Two microphone capsules sit behind the face of a webcam. Each needs a holder that seals it to its own sound hole, so that it hears the room and not the inside of the housing, and that keeps knocks on the housing away from it. With two per camera we need 200,000 a year.

The capsule is 4.0 mm across and 1.5 mm thick, with its inlet in front. Two leads of 0.6 mm leave its back, 1.0 mm either side of the centre. It weighs 0.1 g.

It goes into a round plastic pocket of 6.0 mm bore. Measured from the pocket's floor, the wall is 2.8 mm high, and a 1.2 mm sound hole lies in the middle of the floor. Assembly is by hand from behind, with no glue, and the capsule must stay in its holder while both are pushed in.

Sealing, holding and damping without glue is work for soft rubber, so this is a silicone moulding, stretched over the capsule and pushed into the pocket.

The inside is 3.7 mm across for a 4.0 mm capsule, a stretch of 8%, which grips and seals it. Behind the capsule a lip narrows to 3.1 mm: it keeps the capsule in, yet clears the leads, which reach 1.3 mm from the centre. Silicone stretches enough to come off the mould's core over that lip.

The outside is 6.1 mm, with a bead of 6.4 mm that the 6.0 mm pocket squeezes all round. A 0.3 mm chamfer leads it in.

A floor 1 mm thick keeps the capsule off the hard plastic. Its 1.4 mm hole is wider than the 1.2 mm sound hole, so the rubber does not cover the inlet. At 3.1 mm long, the boot stands 0.3 mm out of the pocket, enough for a finger to press it home.

The model, in FreeCAD:

```python
"""Microphone boot. Stretched 8% over the capsule; a bead seals it in its pocket."""

import FreeCAD as App
import Part
from FreeCAD import Vector

MIC_D, MIC_L, BOOT_D, BOOT_FLOOR, BOOT_L = 4, 1.5, 6, 1, 3.1


def turned(*profile):
    """An outline of (radius, z) revolved about z."""
    points = [Vector(r, 0, z) for r, z in profile]
    outline = Part.makePolygon(points + points[:1])
    return Part.Face(outline).revolve(Vector(0, 0, 0), Vector(0, 0, 1), 360)


pocket, outside = MIC_D / 2 - 0.15, BOOT_D / 2 + 0.05

result = turned((0.7, 0), (outside - 0.3, 0), (outside, 0.3), (outside, 1.1), (outside + 0.15, 1.5), (outside + 0.15, 2), (outside, 2.4), (outside, BOOT_L),
              (pocket - 0.3, BOOT_L), (pocket - 0.3, BOOT_FLOOR + MIC_L), (pocket, BOOT_FLOOR + MIC_L), (pocket, BOOT_FLOOR), (0.7, BOOT_FLOOR))
Part.show(result)
```
